- Carries a live contact pin through a battery box wall, insulates it, and holds and seals a cable plug that swivels. 100,000 a year.
- Datum: wall's outer face on the pin's axis, plus into the box.
- Wall: up to 2 mm thick, hole 21, four M4 nuts on a 24.5 square; room 40 square.
- Gasket: 32.4 square, 2 thick, wants 20 % squeeze.
- Pin: shoulder at +18.7; head 14 across, 5 long; groove 10 x 2; knurled 12 down to +1.2; then 8, ending with its cap at -20.3. Stud torque 15 N m.
- Plug: well 20.8 across, floor at -22.5, rim at -12; guide tube 15.1 across, up to -1; O-ring 1.8 thick on a 13 seat at -19.9.
- Plug's catch: square face at -19.6, reaching in to radius 8.95; 150 N pull.
- At least 20 mm over the surface from shoulder to wall; V-0; -40 to 125 °C.

The housing must insulate, seal and latch around one pin, so I injection mould it in PA6-GF30 V0 directly round the pin. Nylon fills the pin's groove and knurl. Over 10.5 mm of knurl, 15 N m shears it at about 6 MPa.

The flange is 35 square and 5 thick. Its recess is 1.6 deep, so the 2 mm gasket is squeezed 20 % when the rim meets the wall.

A plain barrel would give about 18 mm of surface path. Three grooves, 2 wide and 1.5 deep, raise it to about 25.

The shroud is 20.2 outside, which leaves 0.3 a side in the plug's well. Its latch groove is 17.8 across and runs all round, so the plug can turn. The 2.5 mm ring in front has a square face for the catch. The 15.6 bore squeezes the O-ring about 27 %, and a 17.2 mouth leads it in. Four short ribs at the root end 1 mm short of the plug. Slides form the grooves.

The part in CadQuery (millimetres):

```python
"""Receptacle housing."""

from math import radians, tan
import cadquery as cq

draft, deep_draft = 1, 0.6                                      # degrees; the smaller on long cores that guide
lean, deep_lean = tan(radians(draft)), tan(radians(deep_draft))
edge_r = 0.5
flange_w, flange_t, flange_r = 35, 5, 3.5
hole_pitch, hole_d = 24.5, 5                                    # for four M4 screws in blind nuts: 0.6 N m draws the rim onto the panel
recess_w, recess_depth = 32.8, 1.6
barrel_d, barrel_root_d, barrel_base = 20.4, 17.2, 3.7          # for a panel hole of 21
rib_count, rib_pitch, rib_gap = 3, 3.4, 2
collar_d, barrel_h = 18.6, 17.5
shroud_d, shroud_l = 20.2, 17.5                                 # polarity code: a negative pair's shroud and tube are both 1 larger
ring_l, latch_groove_d, latch_groove_w = 2.5, 17.8, 3.5
stay_w, stay_h, stay_l = 1.5, 1.1, 6
bore_d, bore_floor = 15.6, -0.6
mouth_d, mouth_l = 17.2, 1.6                                    # lead-in, 0.7 wider than the O-ring
stud_d = 8
stud_l = 14
stud_chamfer = 0.9
relief_d, relief_l = 6.4, 2.5
head_d, head_flats, head_proud, head_l = 14, 10.4, 1.2, 5
body_d, body_l = 12, 17.5                                       # knurled: 15 N m on the stud shear the nylon at 6 MPa
anchor_d, anchor_w = 10, 2                                      # the groove under the head keys it in the moulding
pin_d, pin_l = 8, 35
nose_bore, nose_depth = 3.6, 7.5
nose_groove_d, nose_groove_z, nose_groove_w = 4.3, 4.9, 2
shoulder_z = barrel_h + head_proud


def turned(*outline):
    """A round body about Z from its (radius, z) outline; a third number rounds that corner."""
    points = [p[:2] for p in outline]
    section = cq.Sketch().polygon(points + points[:1])
    for r, z, radius in (p for p in outline if len(p) == 3):
        section = section.reset().vertices(cq.selectors.NearestToPointSelector((r, z, 0))).fillet(radius)
    return cq.Workplane("XZ").placeSketch(section.reset()).revolve(360, (0, 0, 0), (0, 1, 0))


def make_pin():
    groove = [(head_d / 2, -head_l), (anchor_d / 2, -head_l), (anchor_d / 2, -head_l - anchor_w), (body_d / 2, -head_l - anchor_w)]
    pin = turned((0, stud_l), (stud_d / 2 - stud_chamfer, stud_l), (stud_d / 2, stud_l - stud_chamfer),
                 (stud_d / 2, relief_l + stud_chamfer), (relief_d / 2, relief_l), (relief_d / 2, 0),
                 (head_d / 2 - 0.3, 0), (head_d / 2, -0.3), *groove, (body_d / 2, -body_l, 0.5),
                 (pin_d / 2, -body_l, 0.5), (pin_d / 2, 0.4 - pin_l), (pin_d / 2 - 0.15, -pin_l), (0, -pin_l))
    # flats on the head
    flats = cq.Workplane().rarray(head_flats + head_d, 1, 2, 1).rect(head_d, 2 * head_d).extrude(-head_l)
    # hole and groove for the tip's legs
    bore, groove, groove_top = nose_bore / 2, nose_groove_d / 2, nose_groove_z + nose_groove_w
    nose = turned((0, 0), (bore, 0), (bore, nose_groove_z), (groove, nose_groove_z), (groove, groove_top), (bore, groove_top),
                  (bore, nose_depth), (0, nose_depth + bore * tan(radians(20))))
    return pin.cut(flats).cut(nose.translate((0, 0, -pin_l)))


end = -flange_t - shroud_l
groove_low, groove_high = end + ring_l, end + ring_l + latch_groove_w
shroud_root = shroud_d / 2 + (-flange_t - groove_high) * lean
rib_r, ribs_top = barrel_d / 2 - (barrel_base + recess_depth) * lean, barrel_base + rib_count * rib_pitch

flange = (
    cq.Workplane()
    .placeSketch(cq.Sketch().rect(flange_w, flange_w).vertices().fillet(flange_r).reset())
    .extrude(-flange_t, taper=draft)
    .faces("<Z").edges().fillet(edge_r)
)
recess = (
    cq.Workplane()
    .placeSketch(cq.Sketch().rect(recess_w, recess_w).vertices().fillet(flange_r - (flange_w - recess_w) / 2).reset())
    .extrude(-recess_depth, taper=draft)
)
housing = flange.cut(recess).rarray(hole_pitch, hole_pitch, 2, 2).hole(hole_d)

# barrel, whose ribs lengthen the creepage path from stud to panel
ribs = [p for z in (barrel_base + k * rib_pitch for k in range(rib_count))
        for p in ((rib_r, z, 0.3), (barrel_root_d / 2, z + 0.1, 0.4), (barrel_root_d / 2, z + rib_gap - 0.1, 0.4), (rib_r, z + rib_gap, 0.3))]
barrel = turned((0, -recess_depth), (barrel_d / 2, -recess_depth), *ribs, (rib_r, ribs_top, 0.3), (collar_d / 2 + 0.12, ribs_top),
                (collar_d / 2, barrel_h, 0.4), (0, barrel_h))

# shroud, with the latch groove behind a bevelled ring
shroud = turned((0, 1 - flange_t), (shroud_root + 1, 1 - flange_t), (shroud_root + 1, -flange_t), (shroud_root, -flange_t, edge_r), (shroud_d / 2, groove_high, 0.4),
                (latch_groove_d / 2, groove_high, 0.3), (latch_groove_d / 2, groove_low), (shroud_d / 2, groove_low),
                (shroud_d / 2 - 0.06, end + 1), (shroud_d / 2 - 0.6, end), (0, end))
stays = (
    cq.Workplane("XY", origin=(0, 0, -flange_t))
    .polarArray(shroud_d / 2, 0, 360, 4)
    .rect(2 * stay_h, stay_w)
    .extrude(-stay_l, taper=draft)
)
bore = turned((0, bore_floor), (bore_d / 2 - (bore_floor - end - mouth_l) * deep_lean, bore_floor, 0.4), (bore_d / 2, end + mouth_l, 1),
              (mouth_d / 2, end), (0, end))

result = (
    housing.union(barrel).union(shroud).union(stays)
    .cut(bore)
    .cut(make_pin().translate((0, 0, shoulder_z)))
)
```
